- Holds a drone's plastic cover down beside an arm, and is undone by hand.
- It goes through a spacer sleeve, 6 mm long and 6 mm outside, then a 2 mm plate, into an M4 thread 6 mm deep. Cables lie right behind that thread.
- Its underside must seat on the sleeve and also cover a rubber ring, 6 × 11 mm, that seals the cover's hole.
- Load: hand tightening only.
- Rain and wash water with detergent.
- 600 a year.

The stack sets the thread's length: 6 mm of sleeve, 2 mm of plate and 6 mm of thread make 14 mm. That uses the whole thread, and the end stops flush instead of touching the cables.

The flange is 11 mm across, just covering the rubber ring. It seats metal to metal on the sleeve, so tightening hard can't crush the cover. Above it a cone widens into a knurled grip 16 mm across, and the top stands 16 mm over the seat, high enough for two fingers.

The grip's size comes from wet fingers. With detergent on them, a 40 N pinch at a friction of about 0.2 turns a smooth grip 7 mm thick with only 0.2 × 40 × 7 = 56 N mm. On the knurl the friction is about 0.4, and the same pinch gives 0.4 × 40 × 16 = 256 N mm. Part of that goes into locking the thread: the rotors' shaking can undo a plain one and drop the knob from the air, so this thread has a nylon locking patch from 2 to 6 mm behind its tip. An ordinary M4 patch can take up to about 900 N mm when new, too much for fingers, so this one must be ordered light, at most 150 N mm, and tried on samples. That leaves 256 − 150 = 106 N mm for tightening, which presses the knob on the sleeve with about 106 / (0.2 × 4) = 130 N. Undoing it takes a little less, since the thread's slope then helps. The nylon wears each time the knob is undone, so one that runs in freely must be replaced.

All of this is round, so the knob is turned and knurled from bar in one piece; a plastic head on a screw could come loose. Stainless 316 stands up to detergent without a coating that fingers would wear off. The thread's tip is chamfered by 0.5 mm so that it starts easily.

The model, in OpenSCAD:

```openscad
// Cover knob.

$fn = 96;

LEAD_IN = 0.5;

COVER_KNOB_L = 14;  // with a nylon locking patch from 2 to 6 mm behind the tip
COVER_KNOB_D = 16;  // the grip is knurled; the knurl isn't drawn

rotate_extrude()
    polygon([
        [0, -COVER_KNOB_L],
        [1.5, -COVER_KNOB_L],
        [2, LEAD_IN - COVER_KNOB_L],
        [2, 0],
        [5.5, 0],
        [5.5, 2],
        [COVER_KNOB_D / 2, 4],
        [COVER_KNOB_D / 2, 15],
        [COVER_KNOB_D / 2 - 1, 16],
        [0, 16]
    ]);
```
